The operator's controls for an inspection robot sit on this part inside a hard case, 235 x 181 mm with 15 mm corners, and the lid must shut over them. Seen from the case's centre with the hinge toward +y, a monitor in the closed lid covers x = -99.5 to 99.5 and y = -89 to 46, with 22 mm free beneath it. The part carries two joysticks, 38 mm high, with 36 mm bodies, 50 mm bezels and four M2.5 screws on a 44 mm circle; three M6 toggles and three M6 indicators; an M12 charging socket and an M18 tether socket; a 90 x 60 mm circuit board; a 56 x 70 x 19 mm battery in a strap with two M3 screws 82 mm apart; the monitor's 6 mm lead; and an M5 eye bolt that may see 150 N. Toggles, sockets and eye bolt stand up to 19 mm above the part. It rests on four M3 standoffs, 55 mm long, on the case's floor. The lid's hinge pin lies at y = 106, 22.5 mm above the part's upper face and level with the monitor's face when shut. We build 60 a year.

This is a flat plate with many holes, so I cut it from 2 mm 5052 sheet on the laser, deburr it and anodise it. At 232 x 178 mm it drops into the case with 1.5 mm all round.

The sticks are too tall to go under the monitor. I place them at y = 55, next to the hinge, where their 11 mm tops clear its edge by 3.5 mm with the lid shut. It is closer while the lid swings: the monitor's edge runs 60 mm from the hinge pin, and the tops' rims, 56.5 mm ahead of the pin and 15.5 mm above it, reach 58.6 mm. That leaves 1.4 mm, so the sticks must stand upright when the lid comes down. Toggles and sockets are lower and go along the front.

Board and battery hang underneath. The board's standoffs are pressed into 4.2 mm holes, so the board adds no screw heads among the controls.

The eye bolt sits 29.5 mm from a front corner screw, which keeps the bending from the tether short. A full 150 N straight up is still to be tested.

The monitor's lead passes a 12 mm hole with two flats 10.8 mm apart, which keep its strain relief from turning.

The part in build123d (millimetres):

```python
"""Console panel."""

import math
from build123d import *

M3_CLEAR = 3.4
CLINCH_HOLE = 4.2
SHEET_T = 2
SOCKET_D = 18
M5_CLEAR = 5.5
BOARD_INSET = 4
CONSOLE_BOARD, CONSOLE_BOARD_AT = (90, 60), (-35, -16)
CASE_R = 15
PANEL_W = 232
PANEL_L = 178
PANEL_SCREWS = [(s * x, y) for x, y in ((49, 63), (103.5, -77.5)) for s in (-1, 1)]  # two between the sticks, two in the front corners
STICK_X = 84
STICK_Y = 55
STICK_BODY = 36
STICK_PCD = 44
MONITOR_LEAD = (58, 77)
RELIEF_HOLE = 12
RELIEF_FLATS = 10.8
CONSOLE_SOCKET, CONSOLE_ANCHOR, CHARGE_SOCKET = (-96, -58), (-74, -77), (-48, -77)
CONSOLE_SWITCHES = {"power": (-24, -77), "lamps": (-3, -77), "record": (18, -77)}
CONSOLE_LEDS = {"charging": (-48, -61), "console low": (-24, -61), "robot low": (-3, -61)}
CELLS_AT = (60, -42)
CELLS = (56, 70, 19)
STRAP_HALF = CELLS[0] / 2 + 2
STRAP_SCREW_X = STRAP_HALF + 11


def ring_of(pcd, count=4, start=45):
    return [(pcd / 2 * math.cos(a), pcd / 2 * math.sin(a)) for a in (math.radians(start + 360 * k / count) for k in range(count))]


def corners_of(x, y, at=(0, 0)):
    return [(at[0] + i * x, at[1] + j * y) for i in (-1, 1) for j in (-1, 1)]


def board_holes(size, at=(0, 0)):
    return corners_of(size[0] / 2 - BOARD_INSET, size[1] / 2 - BOARD_INSET, at)


def two_flats(d, flats):
    with BuildSketch(mode=Mode.PRIVATE) as plan:
        Circle(d / 2)
        Rectangle(2 * d, flats, mode=Mode.INTERSECT)
    return plan.sketch


with BuildPart() as panel:
    with BuildSketch():
        RectangleRounded(PANEL_W, PANEL_L, CASE_R)
        with Locations(PANEL_SCREWS):
            Circle(M3_CLEAR / 2, mode=Mode.SUBTRACT)
        with Locations(*CONSOLE_SWITCHES.values(), *CONSOLE_LEDS.values()):
            Circle(3.1, mode=Mode.SUBTRACT)  # M6 bushes
        with Locations((-STICK_X, STICK_Y), (STICK_X, STICK_Y)):
            Circle(STICK_BODY / 2 + 0.25, mode=Mode.SUBTRACT)
            with Locations(ring_of(STICK_PCD)):
                Circle(1.45, mode=Mode.SUBTRACT)
        with Locations(board_holes(CONSOLE_BOARD, CONSOLE_BOARD_AT)):
            Circle(CLINCH_HOLE / 2, mode=Mode.SUBTRACT)
        with Locations([(CELLS_AT[0] + s * STRAP_SCREW_X, CELLS_AT[1]) for s in (-1, 1)]):
            Circle(M3_CLEAR / 2, mode=Mode.SUBTRACT)
        with Locations(MONITOR_LEAD):
            add(two_flats(RELIEF_HOLE, RELIEF_FLATS), mode=Mode.SUBTRACT)
        for at, d in ((CONSOLE_SOCKET, SOCKET_D + 0.2), (CHARGE_SOCKET, 12.2), (CONSOLE_ANCHOR, M5_CLEAR)):
            with Locations(at):
                Circle(d / 2, mode=Mode.SUBTRACT)
    extrude(amount=SHEET_T)

result = panel.part
```
